A rover's steering chain is tightened by moving its gearmotor, and this part carries that motor under a fixed bracket. From the motor's axis: the 52 mm gearhead stands on top, shaft down, with a 32 mm pilot 3 mm long, a 12 mm shaft and four M5 threads on a 40 mm circle. The bracket's flat underside has slots for two M5 clamp screws from above, 34 mm to each side. Its recess is 84.4 mm wide and narrows to 28.4 mm at its ends, 28.3 mm toward the column and 33.3 mm away from it; the part must slide 1 mm toward the column and 6 mm away. A 26 mm chain pinion hub begins 8.2 mm below the clamping face. The chain pulls up to 600 N, and three are needed a year.

The pinion hub leaves 8.2 mm of height, so I make the plate 6 mm thick and keep 2.2 mm clear. It is milled from 6061 in the vise, then turned over and faced to thickness.

Its outline follows the recess: 84 mm wide, 0.2 mm free on each side, so the walls keep the motor square to the chain while it slides. The ends taper to 28 mm, which lets it travel the full 7 mm.

The pilot sits in a recess 3.5 mm deep, not in a through hole. This leaves solid metal under the four motor screws, and a 20 mm hole is enough for the shaft. The two clamp holes are tapped M5 through the full 6 mm, so the chain can be set from above with no nut to hold underneath.

The part in CadQuery (millimetres):

```python
"""Motor slide. Carries the steering motor; two screws beside the motor clamp it under the upper bracket"""

import cadquery as cq


def both(points):
    """The points and their mirror images across x = 0; half an outline becomes the whole."""
    return [*points, *((-p[0], *p[1:]) for p in reversed(points) if p[0])]


CLEAR = {2.5: 2.9, 3: 3.4, 4: 4.5, 5: 5.5, 6: 6.6, 8: 9}  # clearance holes
PLATE = 6
GEAR_PILOT = 32
GEAR_PCD = 40
GEAR_SHAFT = 12
PILOT_L = 3
PILOT_PLAY, PILOT_DEPTH, SHAFT_PLAY = 0.1, PILOT_L + 0.5, 8  # a pilot sits in a recess, so that the screws bear on solid metal
SLIDE, SLIDE_SCREW = [(14, -27), (42, -11), (42, 11), (14, 27)], 34  # the steering motor's slide

slide = (
    cq.Workplane("XY")
    .polyline(both(SLIDE))
    .close()
    .extrude(PLATE)
    .edges("|Z")
    .fillet(7)
    # Pilot recess, shaft hole and screw holes of a gearmotor that stands on the origin.
    .faces(">Z")
    .workplane(origin=(0, 0, PLATE))
    .cboreHole(GEAR_SHAFT + SHAFT_PLAY, GEAR_PILOT + PILOT_PLAY, PILOT_DEPTH)
    .faces(">Z")
    .workplane(origin=(0, 0, PLATE))
    .polarArray(GEAR_PCD / 2, 45, 360, 4)
    .hole(CLEAR[5])
    .faces(">Z")
    .workplane(origin=(0, 0, PLATE))
    .pushPoints(both([(SLIDE_SCREW, 0)]))
    .hole(5)
)

result = slide
```
